The elbow of a prosthetic arm has its drive on the joint axis. Your part holds the motor and carries the gear and the whole forearm.

Along the axis, from the elbow's middle:
- Stator, 38 mm across, from −1 to 12, bonded in.
- Rotor bearing, 16 × 5 mm, from −6.5 to −1.5, pressed in.
- Gear flange, 60 mm across, against −8.5, with a 47.96 mm pilot 1 mm high and eight M3 screws on 54 mm, the first at 22.5 degrees.
- End cap against 17, with a 38 mm pilot and four M3 screws on 49 mm at 45 degrees.

The upper arm's neck meets it on a flat pad 27.5 mm from the axis, at 180 degrees. The pad is 26 mm wide, from −8 to 15, and will be drilled for M4 screws to your pattern. Covers leave a 60.4 mm bore.

Peak torque is 14.2 N m. Two a year.

Gear and rotor must share one axis, so the case is turned from bar, with outside, stator bore and bearing seat cut in one chucking. The gear's face and its 48 mm recess lie behind the web, out of reach from there: for them the case is turned round and trued on its outside, within 0.01 mm. The 60 mm outside matches the gear flange. The stator bore is 38.04 mm, for a thin bond, and ends at a ledge; the bearing seat is 15.99 mm, for a press fit. A 5.9 mm web between motor and gear holds that seat.

The neck's flat is milled. Its M4 threads are 7.6 mm deep, and the drill goes 9.3 mm. On the centre line only 8.5 mm of metal covers the stator, so the upper pair stands 8 mm to each side, where there are 10.2 mm. The lower pair, 4.5 mm to each side, enters level with the web and clears the gear's screws.

The flat is 24 mm wide. With the joint prying on its edge, the worst screw takes 14,200 × 20 / 745 = 381 N. 7075-T6 gives these short threads strength.

The part in CadQuery (millimetres):

```python
"""Elbow motor case."""

from math import radians, tan
import cadquery as cq

PITCH = {3: 0.5, 4: 0.7}
DRILL_POINT = 140


def blind_tap(d, depth):
    """A blind tapped hole from the origin up along Z, with its tap drill below the thread."""
    r, core = d / 2, (d - PITCH[d]) / 2
    pilot_depth = depth + 1.6 * PITCH[d]
    tip = pilot_depth + core / tan(radians(DRILL_POINT / 2))
    return (
        cq.Workplane("XZ")
        .polyline([(0, 0), (r, 0), (r, depth), (core, depth), (core, pilot_depth), (0, tip)])
        .close()
        .revolve(360, (0, 0, 0), (0, 1, 0))
        .val()
    )


CASE_R = 30
CASE_FLAT = 27.5
SPLINE_END = -8.5
CASE_END = 17
NECK_POINTS = [(side * x, y) for side in (-1, 1) for x, y in ((4.5, -3.5), (8, 10.5))]
SPLINE_SCREW_R = 27
GEAR_SCREWS = 8
END_CAP_SCREW_R = 24.5
STAGGER = 180 / GEAR_SCREWS
STATOR_START = -1
ROTOR_BEARING = -6.5

# The (radius, z) outline of the turned case, chamfers included
MOTOR_CASE = [
    (24, SPLINE_END + 0.3),
    (24 + 0.3, SPLINE_END),
    (CASE_R - 0.3, SPLINE_END),
    (CASE_R, SPLINE_END + 0.3),
    (CASE_R, CASE_END - 0.5),
    (CASE_R - 0.5, CASE_END),
    (19.02 + 0.5, CASE_END),
    (19.02, CASE_END - 0.5),
    (19.02, STATOR_START),
    (17, STATOR_START),
    (17, -1.5),
    (7.995 + 0.3, -1.5),
    (7.995, -1.5 - 0.3),
    (7.995, ROTOR_BEARING),
    (6.5, ROTOR_BEARING),
    (6.5, -7.4),
    (24, -7.4),
]

case = cq.Workplane("XZ").polyline(MOTOR_CASE).close().revolve(360, (0, 0, 0), (0, 1, 0))

# Flat for the neck
neck_face = cq.Workplane("YZ", origin=(-CASE_FLAT, 0, 0))
case = case.cut(neck_face.rect(3 * CASE_R, 3 * CASE_R).extrude(-10))

# Tapped holes
gear_screw = blind_tap(3, 7.5)
end_cap_screw = blind_tap(3, 6)
neck_screw = blind_tap(4, 7.6)

gear_holes = (
    cq.Workplane("XY", origin=(0, 0, SPLINE_END))
    .polarArray(SPLINE_SCREW_R, STAGGER, 360, GEAR_SCREWS)
    .eachpoint(lambda loc: gear_screw.moved(loc), useLocalCoordinates=True)
)
end_cap_holes = (
    cq.Workplane("YX", origin=(0, 0, CASE_END))
    .polarArray(END_CAP_SCREW_R, 45, 360, 4)
    .eachpoint(lambda loc: end_cap_screw.moved(loc), useLocalCoordinates=True)
)
neck_holes = (
    cq.Workplane("YZ", origin=(-CASE_FLAT, 0, 0))
    .pushPoints(NECK_POINTS)
    .eachpoint(lambda loc: neck_screw.moved(loc), useLocalCoordinates=True)
)

result = case.cut(gear_holes).cut(end_cap_holes).cut(neck_holes)
```
